- Two alike line the pocket round a lid's glass, one from below and one from above. They keep the glass off metal while it floats; they needn't seal.
- Pocket, measured from its floor: 352.6 mm across and 33 mm high. The floor has a hole of 334 mm. The upper outer corner is rounded to 3 mm.
- Glass: 346 mm across, 25 mm thick, 5.2 kg. With the lid shut it rests on a vessel's seal, its underside 4.5 mm above the pocket's floor.
- Vacuum then sinks the glass by 1.5 mm, and the gasket must not carry it. Upward it needs some play too, so that the vessel and not the lid sets its height.
- With the lid at 70 degrees they carry the glass's 51 N. A hand pressing the shut lid down puts 85 N on the upper one.
- Up to 60 °C, wiped with 70% ethanol.
- 600 a year.

Glass that touches metal chips, so its rim and both edges need a soft lining, yet it must still move. I mould an L-shaped ring in silicone, which stays soft at 60 °C and stands ethanol.

The foot is 2 mm thick. Below the resting glass that leaves 4.5 - 2 = 2.5 mm, so after sinking 1.5 mm it is still 1 mm clear. Above, the same foot leaves 1.5 mm. The foot reaches 6 mm under the glass; if a quarter of it takes the hand's 85 N, the pressure is 85 / 1,600 mm² = 0.05 MPa, which hardly squashes it.

The wall is also 2 mm thick and leaves 1 mm beside the glass. I make it 14.5 mm high, half of the 29 mm between the two feet. The rings then meet in the middle, and one mould serves both places.

The outer corner is rounded to 3 mm to sit in the pocket's upper corner. Below, the same rounding does no harm.

The model, in FreeCAD:

```python
"""Window gasket. Two of them line the glass's pocket and keep it off the metal; they cushion, and seal nothing.

Drawn as the lower one: z = 0 is the top of its foot, and the pocket's floor lies at z = -2. The upper one is turned over.
"""

import math

import FreeCAD as App
import Part
from FreeCAD import Vector

THIN = 1.5
GLASS_D, GLASS_T, GASKET_T, GASKET_LAP = 346, 25, 2, 6  # full vacuum bends it to 4.7 MPa
FLOAT_UP, FLOAT_DOWN, FLOAT_SIDE = 1.5, 2.5, 1  # the glass lies on the seal by its own weight, and sinks 1.5 under vacuum without loading the lid

lap, r, h = GLASS_D / 2 - GASKET_LAP, GLASS_D / 2 + FLOAT_SIDE, (FLOAT_DOWN + GLASS_T + FLOAT_UP) / 2

# The outer bottom corner is rounded
rounding = 2 * THIN
outer = r + GASKET_T
start = Vector(outer - rounding, 0, -GASKET_T)
end = Vector(outer, 0, rounding - GASKET_T)
middle = Vector(
    outer - rounding + rounding * math.sqrt(0.5),
    0,
    rounding - GASKET_T - rounding * math.sqrt(0.5),
)

corner = Part.Arc(start, middle, end).toShape()
sides = Part.makePolygon([
    end,
    Vector(outer, 0, h),
    Vector(r, 0, h),
    Vector(r, 0, 0),
    Vector(lap, 0, 0),
    Vector(lap, 0, -GASKET_T),
    start,
])
profile = Part.Face(Part.Wire([corner] + sides.Edges))

result = profile.revolve(Vector(0, 0, 0), Vector(0, 0, 1), 360)
Part.show(result)
```
